Between the motor and the side brush of a household robot, two intermediate gears each reduce the speed by 49:13 at module 0.5. They run on fixed 2 mm steel pins 15.5 mm apart. The first is driven by a brass pinion of 13 teeth, the second by the first, and the second drives a nylon wheel of 49 teeth. From the back of the first gear, the second starts 3.3 mm further on and the nylon wheel's teeth lie at 7 to 10.1 mm; a boss ends the second gear's room at 10.3 mm. All pinions have a profile shift of +0.3 and all wheels of -0.3. The motor stalls at 5 mN m, and a jam is switched off within a second. There are two trains to a robot, so 120,000 gears a year.

Both places ask for the same ratio, so I design one gear that fits either and pay for one mould. It is a 49-tooth wheel 3 mm thick with a 13-tooth pinion on its face, 6.8 mm long in all. In the second place that leaves 0.2 mm before the boss.

Acetal runs quietly on steel pins and against both brass and nylon. The two gears also mesh with each other, acetal on acetal, which wears faster and needs grease. The bore is 2.15 mm with a lead-in at each end, since gears are dropped on to their pins.

A solid wheel would sink as it cools and lose its roundness, so a pocket 1.4 mm deep leaves a web of 1.6 mm. The gate sits in that pocket, away from every running face.

At stall the second gear's pinion carries 5 × 3.77² = 71 N mm, or 22 N at its pitch radius of 3.25 mm. With a form factor of about 0.33 that is some 43 MPa at the root: bearable for a second, and still to be tested.

The part in build123d (millimetres):

```python
"""Side gear."""

import math
from build123d import *

PILOT = 2.3
PIN_BORE = 2.15
GEAR_HUB, GEAR_WEB = 5, 1.6
SHIFT, BACKLASH = 0.3, 0.12  # profile shift; backlash in modules
SIDE_STAGE = (0.5, 13, 49)  # three like stages
SIDE_FACE = 3
SIDE_LONG = 6.8


def polar(r, angle, about=(0, 0)):
    return about[0] + r * math.cos(math.radians(angle)), about[1] + r * math.sin(math.radians(angle))


def turns(corners):
    """Each corner with its radius, the directions into and out of it, and the angle between them."""
    spots = [Vector(c[0], c[1]) for c in corners]
    for k, spot in enumerate(spots):
        into, out = (spot - spots[k - 1]).normalized(), (spots[(k + 1) % len(spots)] - spot).normalized()
        yield spot, corners[k][2] if len(corners[k]) > 2 else 0, into, out, math.atan2(into.cross(out).Z, into.dot(out))


def outline(corners, z=0.0):
    """A closed line through corners (x, y) or (x, y, radius)."""
    bends, edges = [], []
    for spot, r, into, out, turn in turns(corners):
        spot, reach = spot + Vector(0, 0, z), r * math.tan(abs(turn) / 2)
        bends.append((spot - into * reach, spot + (out - into).normalized() * r * (1 / math.cos(turn / 2) - 1) if r else None, spot + out * reach))
    for k, (start, middle, end) in enumerate(bends):
        if middle is not None:
            edges.append(Edge.make_three_point_arc(start, middle, end))
        if (bends[(k + 1) % len(bends)][0] - end).length > 1e-5:
            edges.append(Edge.make_line(end, bends[(k + 1) % len(bends)][0]))
    return Wire(edges)


def post(at, d, z0, z1, draft=0.0):
    """A round boss or hole of diameter d at z0, which narrows by its draft."""
    plane, long = Plane((at[0], at[1], z0), x_dir=(1, 0, 0), z_dir=(0, 0, z1 - z0)), abs(z1 - z0)
    return Solid.make_cone(d / 2, d / 2 - long * math.tan(math.radians(draft)), long, plane) if draft else Solid.make_cylinder(d / 2, long, plane)


def turned(corners, at=(0, 0)):
    """A revolve about z of corners (r, z)."""
    return Pos(at[0], at[1]) * Solid.revolve(Face(Plane.XZ.location * outline(corners)), 360, Axis.Z)


def pilot(at, z0, z1, d=PILOT):
    """A cored hole for a screw, a pin or a bush, with its lead-in at z0."""
    return turned([(0, z0), (d / 2 + 0.3, z0), (d / 2, z0 + math.copysign(0.4, z1 - z0)), (d / 2, z1), (0, z1)], at)


def teeth(module, count, shift, z0, z1):
    """A spur gear, 20 degrees, with a tooth on +x."""
    pitch, pressure = module * count / 2, math.radians(20)
    base, tip, root = pitch * math.cos(pressure), pitch + module * (0.95 + shift), pitch - module * (1.25 - shift)
    involute = lambda a: math.tan(a) - a
    half = lambda r: math.degrees((math.pi / 2 + 2 * shift * math.tan(pressure) - BACKLASH / 2) / count + involute(pressure) - involute(math.acos(min(base / r, 1))))
    foot = base if base > root + 0.05 else root
    flank, edges = [foot, foot + 0.4 * (tip - foot), tip], []
    for k in range(count):
        spot = lambda r, way, tooth=k: Vector(*polar(r, 360 * tooth / count + way * half(r)), z0)
        edges += [Edge.make_three_point_arc(*[spot(r, -1) for r in flank]), Edge.make_line(spot(tip, -1), spot(tip, 1)), Edge.make_three_point_arc(*[spot(r, 1) for r in flank[::-1]])]
        gap = [spot(foot, 1), *([spot(root, 1), spot(root, -1, k + 1)] if foot > root else []), spot(foot, -1, k + 1)]
        edges += [Edge.make_line(a, b) for a, b in zip(gap, gap[1:])]
    return Solid.extrude(Face(Wire(edges)), Vector(0, 0, z1 - z0))


def join(*features):
    add([s for f in features for s in f.solids()])


def cut(*features):
    add([s for f in features for s in f.solids()], mode=Mode.SUBTRACT)


wheel = SIDE_STAGE[::2]
pinion = SIDE_STAGE[:2]
face = SIDE_FACE
long = SIDE_LONG

with BuildPart() as gear:
    join(teeth(*wheel, -SHIFT, 0, face), teeth(*pinion, SHIFT, face, long))
    rim = wheel[0] * (wheel[1] - 8)
    cut(post((0, 0), rim, 0, face - GEAR_WEB, 1) - post((0, 0), GEAR_HUB, -1, face))
    cut(*[pilot((0, 0), end, long / 2, PIN_BORE) for end in (0, long)])

result = gear.part
```
